Connects the last gear of a robot's forearm drive to the arm tube that it turns, with cables passing through the middle. 150 a year. Distances are from the tube's end face.

- Tube: recess 70 x 6; twelve M10 threads, 22 deep, on a 98 circle; an O-ring in the face, 83 outside.
- Taper roller bearing, bore 80, inner ring pressed on at 258 to 287.
- Gear: bore 80.07, from 288 on; it is clamped on the shaft's end at 293 by ten M10 screws on a 64 circle, over a 0.2 diamond-coated shim that raises the friction to 0.4.
- Cable liner, 41.1 outside, runs right through.
- A thin tube, 45.8 outside, comes through the gear and 9 into the shaft's end. Gear oil outside must not get in there.
- Torque: 2,000 N m lasting, 4,000 peak.
- Bending: the forearm hangs on the taper roller bearing and on another round the tube, their middles 312 apart. The elbow's drive can put up to 14,000 N m on the pair.

I turn it from hollow 42CrMo4 bar, since the cables want the middle open anyway.

Past an undercut at the flange, the stem is 80.04 all the way, a press fit for the bearing and a close pilot for the gear. With a 42 bore, 4,000 N m gives 43 MPa, 51 in the undercut, and about 60 where ten M10 threads, 22 deep, weaken the end. The forearm's weight and swing ask more: 14,000 x 256 / 312 = 11,500 N m of bending at the flange, or about 250 MPa in the full stem. Quenched and tempered, the steel yields at 550 or more. But in a sharp corner between stem and flange a crack would start. The screw heads leave only 1 mm beside the stem, and a 0.8 radius there would still treble the stress, to 750 MPa. So the corner has a 2.5 radius, undercut 2 into the stem and rolled like a crankshaft's. At the peak it still sees 2.3 x 290 = 670 MPa, and half of that at the drive's lasting 7,000 N m. Rolling leaves the skin in compression, which holds cracks back, but a fatigue test with the robot's real swings must show that it lasts.

At the tube a 118 x 15.8 flange with a 69.9 pilot takes twelve screws of class 12.9, and their heads just clear the stem. They hold by friction. Bare faces would give 12 x 50 kN x 0.15 x 49 mm = 4.4 kN m. That is only a tenth over the peak, and even with a torque wrench a screw's pull can fall a fifth short. At 40 kN they would hold 3.5 kN m, and the flange could slip at the peak. So a diamond-coated shim like the gear's, 118 outside and 84 inside, lies between the faces, clear of the O-ring, and the flange's face stands back 0.2 for it. Then 12 x 40 kN x 0.4 x 49 mm = 9.4 kN m. The O-ring would lose 0.2 of its squeeze by this, so I ask the tube's designer for a groove 2.1 deep instead of 2.3.

The bending also pries at this joint, with 14,000 x 272 / 312 = 12,200 N m at the tube's face. A ring of 118 x 84 stays shut up to the screws' pull times 22 mm: 12 x 40 kN x 22 mm = 10.6 kN m, which is too little, but 13.2 at 50 kN. So a torque wrench won't do. The screws must be tightened to yield, by torque and angle, which makes sure of the 50 kN, and be renewed whenever they are undone.

In the far end, a 46 bore 9 deep receives the thin tube. A 49 x 2.8 step at its mouth holds a 2 mm O-ring, squeezed to 1.6, which keeps the oil out of the cable way.

CAD program (CadQuery, mm):

```python
"""Gear shaft. z runs from the tube toward the gear; the tube's end face lies at z = -58."""

import cadquery as cq

PITCH = 1.5  # M10
CLEARANCE = 11
PLAY = 0.1
HOUSING_REAR = 225
TUBE_END = -58
SHAFT_CIRCLE = 98
SHAFT_PILOT = 70
SHAFT_END = HOUSING_REAR + 10
WHEEL_CIRCLE = 64
HARNESS_BORE = 42
HARNESS_SEAT = 46
NOSE_END = SHAFT_END - 9
NOSE_GLAND = (49, 2.8)
REAR_JOURNAL = (80 + 0.04) / 2
FRICTION_SHIM = 0.2  # diamond-coated, between the tube and the flange, whose face stands back for it
CORNER_R, UNDERCUT_R = 2.5, REAR_JOURNAL - 2  # the corner behind the flange goes into the stem, clear of the screw heads, and is rolled
GEAR_SHAFT_PROFILE = [
    (HARNESS_BORE / 2, TUBE_END - 4),
    (SHAFT_PILOT / 2 - PLAY / 2, TUBE_END - 4),
    (SHAFT_PILOT / 2 - PLAY / 2, TUBE_END + FRICTION_SHIM),
    (59, TUBE_END + FRICTION_SHIM),
    (59, TUBE_END + 16),
    (UNDERCUT_R, TUBE_END + 16),
    (UNDERCUT_R, TUBE_END + 22),
    (REAR_JOURNAL, TUBE_END + 30),
    (REAR_JOURNAL, SHAFT_END),
    (NOSE_GLAND[0] / 2, SHAFT_END),
    (NOSE_GLAND[0] / 2, SHAFT_END - NOSE_GLAND[1]),
    (HARNESS_SEAT / 2, SHAFT_END - NOSE_GLAND[1]),
    (HARNESS_SEAT / 2, NOSE_END),
    (HARNESS_BORE / 2, NOSE_END),
]
THREAD = 22
TAP_DRILL = 8.5

blank = cq.Workplane("XZ").polyline(GEAR_SHAFT_PROFILE).close().revolve(360, (0, 0, 0), (0, 1, 0))
# at both ends of the undercut
blank = blank.edges("%CIRCLE").filter(lambda e: abs(e.radius() - UNDERCUT_R) < 0.01).fillet(CORNER_R)
# pilot and bore, flange, journal
blank = blank.faces("<Z").edges("%CIRCLE").chamfer(1)
blank = blank.edges("%CIRCLE").filter(lambda e: abs(e.radius() - 59) < 0.01).chamfer(1)
blank = blank.faces(">Z").edges("%CIRCLE").filter(lambda e: abs(e.radius() - REAR_JOURNAL) < 0.01).chamfer(1)

gear_shaft_screws = (
    cq.Workplane("XY", origin=(0, 0, TUBE_END + 16))
    .polarArray(SHAFT_CIRCLE / 2, 0, 360, 12)
    .circle(CLEARANCE / 2)
    .extrude(-17)
)

# tapped M10, with the drill's tip
tapped = (
    cq.Workplane("XZ")
    .polyline([
        (0, 0),
        (5, 0),
        (5, -THREAD),
        (TAP_DRILL / 2, -THREAD),
        (TAP_DRILL / 2, -THREAD - 3 * PITCH),
        (0, -THREAD - 3 * PITCH - 0.6 * TAP_DRILL / 2),
    ])
    .close()
    .revolve(360, (0, 0, 0), (0, 1, 0))
    .val()
)
wheel_screws = (
    cq.Workplane("XY", origin=(0, 0, SHAFT_END))
    .polarArray(WHEEL_CIRCLE / 2, 0, 360, 10)  # on their friction shim, the wheel's hold 6400 N m
    .eachpoint(lambda at: tapped.moved(at), useLocalCoordinates=True)
)

result = blank.cut(gear_shaft_screws).cut(wheel_screws)
```
